- Shows the ratings of a 125 A, 690 V switch on the left side of its body, inside a control cabinet.
- Datum: the joint between housing and base, at mid-height of the side; forward is positive.
- Housing side: flat, about 74 mm high, from the joint to 52 mm in front of it.
- Base side: continues to the rear. Both faces lean 0.6° inward from the joint, so they meet at 1.2°.
- A window 8.6 mm high runs from the joint to 20.5 mm in front of it, centred on mid-height. Add-on contacts are driven through it, so it must stay free.
- Two 4 mm holes for add-on modules, 19.5 mm behind the joint and 27 mm above and below mid-height, must stay free too.
- The text needs as much of the side as these openings leave.
- It must stay put in warm cabinet air for the life of the switch.
- 20,000 a year.

The openings in the body's side decide the outline; the rest of the wall is used for text. Self-adhesive polyester film, 0.1 mm thick, is cut on a steel-rule die. Film this thin follows the 1.2° bend at the joint; a stiff plate that lay flat on the housing would stand 0.27 mm off the base at its rear edge.

The label is 68.5 mm high, which keeps its upper and lower edges more than 2 mm inside the edges of the wall. It runs from 13 mm behind the joint to 49.5 mm in front of it, and so ends 4.5 mm short of the two module holes.

A notch 11 mm high runs in from the rear edge to 21.2 mm in front of the joint. It leaves 1.2 mm above and below the window and 0.7 mm at its end, so a label applied slightly off position still does not cover the opening. All corners have a 0.8 mm radius, because sharp corners of film lift first.

CAD program (CadQuery, mm):

```python
"""Label."""

import cadquery as cq

WINDOW_DEPTH = 20.5
LABEL_REAR, LABEL_FRONT, LABEL_H, LABEL_NOTCH, LABEL_R, LABEL_T = -13, 49.5, 68.5, 11, 0.8, 0.1


def label_outline():
    """Lies along the body's side, with a notch round the window."""
    half = [(LABEL_FRONT, LABEL_H / 2), (LABEL_REAR, LABEL_H / 2), (LABEL_REAR, LABEL_NOTCH / 2), (WINDOW_DEPTH + 0.7, LABEL_NOTCH / 2)]
    return half + [(x, -y) for x, y in reversed(half)]


label = (
    cq.Workplane("XY")
    .polyline(label_outline())
    .close()
    .extrude(LABEL_T)
    .edges("|Z")
    .fillet(LABEL_R)
)

result = label
```
